The frame above a knife gate valve holds the turning stem nut against thrust of up to 10.3 kN, up or down. Heights are from the body's top face, to which four M10 bolts hold it, 45 mm either side of the gate's middle plane and 21 mm either side of the stem. The gate, 7.5 x 114 mm, rises between its supports to 187 mm; its cross screws reach 21.5 mm from the middle plane, as does the gland. The nut has a 39.92 mm journal, with 47 mm thrust washers bearing at 199 and 230 mm and a grease groove from 207 to 215 mm. The frame also takes an M6 grease nipple, a 10 mm padlock shackle and a 22 x 58 mm tag plate on two 2.5 mm pins, 48 mm apart. It is hosed down but stays out of the slurry. Quantity: 1,500 a year.

Out of the slurry, 304 is enough. One investment casting joins feet, legs and hub without welds.

The legs face the gate's flat sides, 50 mm apart, because legs beyond its edges would more than double the span that the hub has to bridge. That leaves 3.5 mm to the cross screws. Each leg is a T: 26 x 7.5 mm with an 8 mm rib behind it, about 290 mm². The full thrust pulls on the two with 18 MPa, before bending.

The soles are milled first, and the hub is then faced and bored square to them, so the stem runs true to the gate. The bore is 40 mm. A spot face below and a 3 mm recess above, both 48 mm across, give the washers flat seats.

One rib swells into an ear with a 13 mm hole for the padlock. The other leg has a flat pad for the tag plate.

The part in FreeCAD (millimetres):

```python
"""Yoke. Heights are from the centre of the valve's port, 143 mm below the body's top face."""

import math
import FreeCAD as App
import Part
from FreeCAD import Vector

STOCK = 1  # left on cast faces for machining
TOP_Z = 143
PAD_X, PAD_W, PAD_R = 57, 66, 9  # outline of the feet, the same as that of the body's pads under them
EDGE_R, BLEND_R = 1.5, 3  # on cast edges and in cast corners
FOOT_T, FOOT_X, FOOT_R = 10, 23, 5
YOKE_BOLT_X = 45
YOKE_BOLT_Y = 21
YOKE_HOLE = 11
LEG_X, LEG_T, LEG_W, LEG_TOP, ARCH_R = 25, 7.5, 26, 366, 9
RIB_X, RIB_T, RIB_FLARE, RIB_TOP = 44.5, 8, 30, 345
HUB_D, HUB_Z, HUB_TOP = 54, 342, 376
HUB_BORE, HUB_SPOT, HUB_RECESS = 40, 48, 3  # spot-faced below and recessed above for the thrust washers
LOCK_Z, LOCK_R, LOCK_HOLE, LOCK_SLOPE = 328, 13, 13, 45  # lock-out ear
PLAQUE_X, PLAQUE_Z = 43, 278  # pad for the nameplate
NIPPLE_Z, NIPPLE_SEAT, NIPPLE_SPOT, NIPPLE_D = 358, 26, 10, 6  # on the far side of the hub
PLATE_Z = (PLAQUE_Z + RIB_TOP) / 2
PIN_D = 2.5
PIN_PITCH = 48
PIN_DEEP = 7
YOKE_BOLTS = [(i * YOKE_BOLT_X, j * YOKE_BOLT_Y) for i in (-1, 1) for j in (-1, 1)]
PIN_ZS = [PLATE_Z + k * PIN_PITCH / 2 for k in (-1, 1)]

X, Y, Z = Vector(1, 0, 0), Vector(0, 1, 0), Vector(0, 0, 1)


def is_along(edge, axis):
    """Tells whether an edge is straight and parallel to an axis."""
    return isinstance(edge.Curve, Part.Line) and abs(edge.Curve.Direction.dot(axis)) > 0.999999


def prism(outline, width):
    """Extrudes an outline, given in x and z, to a width centred on y = 0."""
    points = [Vector(x, -width / 2, z) for x, z in outline]
    return Part.Face(Part.makePolygon(points + points[:1])).extrude(Y * width)


def blend(casting, feature, radius, low):
    """Joins a feature to the casting and fillets those seams whose middles lie above low."""
    joined = casting.fuse(feature).removeSplitter()
    old_edges = Part.makeCompound([e for e in casting.Edges + feature.Edges if not e.Degenerated])

    def is_seam(edge):
        if edge.Degenerated:
            return False
        middle = edge.discretize(3)[1]
        return middle.z > low and old_edges.distToShape(Part.Vertex(middle))[0] > 1e-3

    return joined.makeFillet(radius, [e for e in joined.Edges if is_seam(e)])


def yoke_casting():
    """Two legs of T section on their feet, and the hub; with stock on soles and hub."""
    sole, foot_top, back, arch = TOP_Z - STOCK, TOP_Z + FOOT_T, LEG_X + LEG_T, HUB_Z - STOCK
    frame = prism(
        [(-back, sole), (-LEG_X, sole), (-LEG_X, arch), (LEG_X, arch), (LEG_X, sole), (back, sole), (back, PLAQUE_Z), (PLAQUE_X, PLAQUE_Z),
         (PLAQUE_X, RIB_TOP), (back, RIB_TOP), (back, LEG_TOP), (-back, LEG_TOP)],
        LEG_W,
    )
    corners = [e for e in frame.Edges if is_along(e, Y) and e.CenterOfMass.z > sole + 1 and abs(e.CenterOfMass.z - arch) > 0.01]
    frame = frame.makeFillet(BLEND_R, corners)
    frame = frame.makeFillet(ARCH_R, [e for e in frame.Edges if is_along(e, Y) and abs(e.CenterOfMass.z - arch) < 0.01])
    frame = frame.makeFillet(EDGE_R, [e for e in frame.Edges if not is_along(e, Y) and e.CenterOfMass.z > sole + 1])

    slope = math.radians(LOCK_SLOPE)
    ear_x, ear_low = RIB_X + LOCK_R / math.sin(slope), LOCK_R / math.cos(slope)
    plain = [(RIB_X, PLAQUE_Z - 2 * BLEND_R), (PLAQUE_X - BLEND_R, PLAQUE_Z + BLEND_R), (PLAQUE_X - BLEND_R, RIB_TOP)]
    eared = [(RIB_X, LOCK_Z - ear_low), (ear_x, LOCK_Z), (RIB_X, LOCK_Z + ear_low)]
    ribs = []
    for way, middle in ((1, plain), (-1, eared)):
        corners = [(back - 3, sole), (PAD_X - 3, sole), (PAD_X - 3, foot_top), (RIB_X, foot_top + RIB_FLARE), *middle, (back - 3, LEG_TOP - 2)]
        ribs.append(prism([(way * x, z) for x, z in corners], RIB_T))
    ribs = Part.makeCompound(ribs)
    corners = [e for e in ribs.Edges if is_along(e, Y) and abs(e.CenterOfMass.x) > RIB_X - 0.01 and e.CenterOfMass.z > foot_top + 1]
    ribs = ribs.makeFillet(LOCK_R, corners)
    ribs = ribs.cut(Part.makeCylinder(LOCK_HOLE / 2, RIB_T, Vector(-RIB_X, -RIB_T / 2, LOCK_Z), Y))
    rims = [e for e in ribs.Edges if not is_along(e, Y) and abs(e.CenterOfMass.x) > back and e.CenterOfMass.z > sole + 1]
    ribs = ribs.makeFillet(EDGE_R, rims)

    feet = Part.makeBox(2 * PAD_X, PAD_W, foot_top - sole, Vector(-PAD_X, -PAD_W / 2, sole))
    feet = feet.makeFillet(PAD_R, [e for e in feet.Edges if is_along(e, Z)])
    feet = feet.cut(Part.makeBox(2 * FOOT_X, PAD_W, foot_top - sole, Vector(-FOOT_X, -PAD_W / 2, sole)))
    feet = feet.makeFillet(FOOT_R, [e for e in feet.Edges if is_along(e, Z) and abs(e.CenterOfMass.x) < FOOT_X + 1])
    feet = feet.makeFillet(EDGE_R, [e for e in feet.Edges if e.CenterOfMass.z > foot_top - 0.01])

    hub = Part.makeCylinder(HUB_D / 2, HUB_TOP + STOCK - arch, Vector(0, 0, arch))

    yoke = frame
    for feature in (ribs, feet):
        yoke = blend(yoke, feature, 2, TOP_Z)
    return blend(yoke, hub, BLEND_R, HUB_Z)


# soles and hub top machined to height
yoke = yoke_casting().common(Part.makeBox(4 * PAD_X, 4 * PAD_X, HUB_TOP - TOP_Z, Vector(-2 * PAD_X, -2 * PAD_X, TOP_Z)))

cutters = [
    Part.makeCylinder(HUB_BORE / 2, HUB_TOP - HUB_Z, Vector(0, 0, HUB_Z)),
    Part.makeCylinder(HUB_SPOT / 2, HUB_RECESS, Vector(0, 0, HUB_TOP - HUB_RECESS)),
    Part.makeCylinder(HUB_SPOT / 2, ARCH_R, Vector(0, 0, HUB_Z - ARCH_R)),
]
cutters += [Part.makeCylinder(YOKE_HOLE / 2, FOOT_T, Vector(x, y, TOP_Z)) for x, y in YOKE_BOLTS]
cutters += [
    Part.makeCylinder(NIPPLE_SPOT / 2, HUB_D, Vector(0, NIPPLE_SEAT, NIPPLE_Z), Y),
    Part.makeCylinder(NIPPLE_D / 2, NIPPLE_SEAT, Vector(0, 0, NIPPLE_Z), Y),
]
cutters += [Part.makeCylinder(PIN_D / 2, PIN_DEEP, Vector(PLAQUE_X - PIN_DEEP, 0, z), X) for z in PIN_ZS]
for cutter in cutters:
    yoke = yoke.cut(cutter)

result = yoke
Part.show(result)
```
